- A seated trainee rests the left forearm on it for an hour at a time, the hand toward the console's middle.
- It lies on a level rail, 25 mm wide and 35 mm high, that runs across the front of the console. The rail's side bend begins 385 mm from the middle.
- A 3 mm stiffening plate lies between rail and pad. Its edge is 8 mm inside the pad's outline, and the pad is glued to it. Two M4 nuts stand 2 mm above it, over the rail's centre line, 130 and 340 mm from the console's middle; their screws end 3 mm above the plate.
- Load: up to 400 N when someone gets up on one arm.
- The rail's front should not be felt by the wrist.
- Skin contact, sweat, disinfectant.
- Needed: 30 a year.

Bare foam soaks up sweat, and a sewn cover has seams. Self-skinning foam, cast in a shut mould, comes out with a closed skin that can be wiped.

In plan the pad follows the forearm. It runs from 72 to 443 mm from the middle, 47 mm deep at the hand and about 130 mm near the elbow. The top edge is rounded 5 mm.

Underneath, a pocket takes the stiffening plate and leaves 11 mm of foam over it. The plate spreads the 400 N, so the foam only has to cushion. Two 9 mm recesses, 4 mm deeper, clear the nuts and the screws' ends.

Along the front a lip about 8 mm thick hangs down before the rail, so the wrist meets foam and not steel. It covers nearly the rail's full height at the hand, and about half of it further out.

The model, in OpenSCAD:

```openscad
// Left arm pad. x = 0 is the console's middle and z = 0 the rail's underside; the rail's centre line lies at y = -526, and the trainee sits toward -y.

$fn = 96;
eps = 0.01;

RAIL_W = 25;
RAIL_H = 35;
RAIL_X = 440;
RAIL_FRONT = -526;
PAD_PLAN = [[72, -553, 12], [418, -584, 20], [448, -498, 30], [392, -450, 50], [72, -506, 12]];
PAD_TOP = 49;
PAD_LOW = 1;
PAD_STEP = 19;
PAD_NOTCH = [215, 245];
PAD_EDGE = 5;
PAD_PLATE_T = 3;
PAD_SCREWS = [[130, RAIL_FRONT], [340, RAIL_FRONT]];

function xy(p) = [p[0], p[1]];
function way(a, b) = (xy(b) - xy(a)) / norm(xy(b) - xy(a));
function before(points, k) = points[(k + len(points) - 1) % len(points)];
function after(points, k) = points[(k + 1) % len(points)];

// A convex, counterclockwise polygon; a third number rounds that corner.
function outline(points) = [
    for (k = [0 : len(points) - 1])
        let (
            p = points[k],
            radius = len(p) > 2 ? p[2] : 0,
            a = way(before(points, k), p),
            b = way(p, after(points, k)),
            turn = acos(a * b),
            first = atan2(a[1], a[0]) - 90,
            centre = xy(p) + (b - a) * radius / sin(turn),
            steps = ceil($fn * turn / 360)
        )
        each radius > 0
            ? [for (i = [0 : steps])
                let (angle = first + turn * i / steps)
                centre + radius * [cos(angle), sin(angle)]]
            : [xy(p)]
];

// The line that runs a gap to the left of the points; the corner radii follow.
function shifted(points, gap) = [
    for (k = [0 : len(points) - 1])
        let (
            p = points[k],
            a = way(before(points, k), p),
            b = way(p, after(points, k)),
            moved = xy(p) + (b - a) * gap / cross(a, b)
        )
        [moved[0], moved[1], max(p[2] - gap, 0)]
];

// An outline extruded between two levels.
module prism(points, start, end) {
    translate([0, 0, start])
        linear_extrude(end - start)
            polygon(outline(points));
}

module holes(places, diameter, start, end) {
    for (place = places)
        translate([place[0], place[1], start])
            cylinder(d = diameter, h = end - start);
}

// The pad's full block, with its top edge rounded.
module cushion() {
    hull() {
        prism(PAD_PLAN, PAD_LOW, PAD_TOP - PAD_EDGE);
        for (angle = [7.5 : 7.5 : 90]) {
            level = PAD_TOP - PAD_EDGE * (1 - sin(angle));
            prism(shifted(PAD_PLAN, PAD_EDGE * (1 - cos(angle))), level - eps, level);
        }
    }
}

// Skinned foam; its front hangs over the rail, less deeply at the outer end.
module right_arm_pad() {
    front = RAIL_FRONT - RAIL_W / 2 - 0.5;
    difference() {
        cushion();
        rotate([90, 0, 0])
            prism([[PAD_NOTCH[0], 0], [500, 0], [500, PAD_STEP], [PAD_NOTCH[1], PAD_STEP, 20]], 400, 600);
        prism([[0, front], [RAIL_X - 42, front], [RAIL_X + 30, front + 19], [RAIL_X + 30, -400], [0, -400]], 0, RAIL_H);
        prism(shifted(PAD_PLAN, 7.8), 0, RAIL_H + PAD_PLATE_T);
        holes(PAD_SCREWS, 9, RAIL_H, RAIL_H + PAD_PLATE_T + 4); // room for the clinch nuts
    }
}

mirror([1, 0, 0])
    right_arm_pad();
```
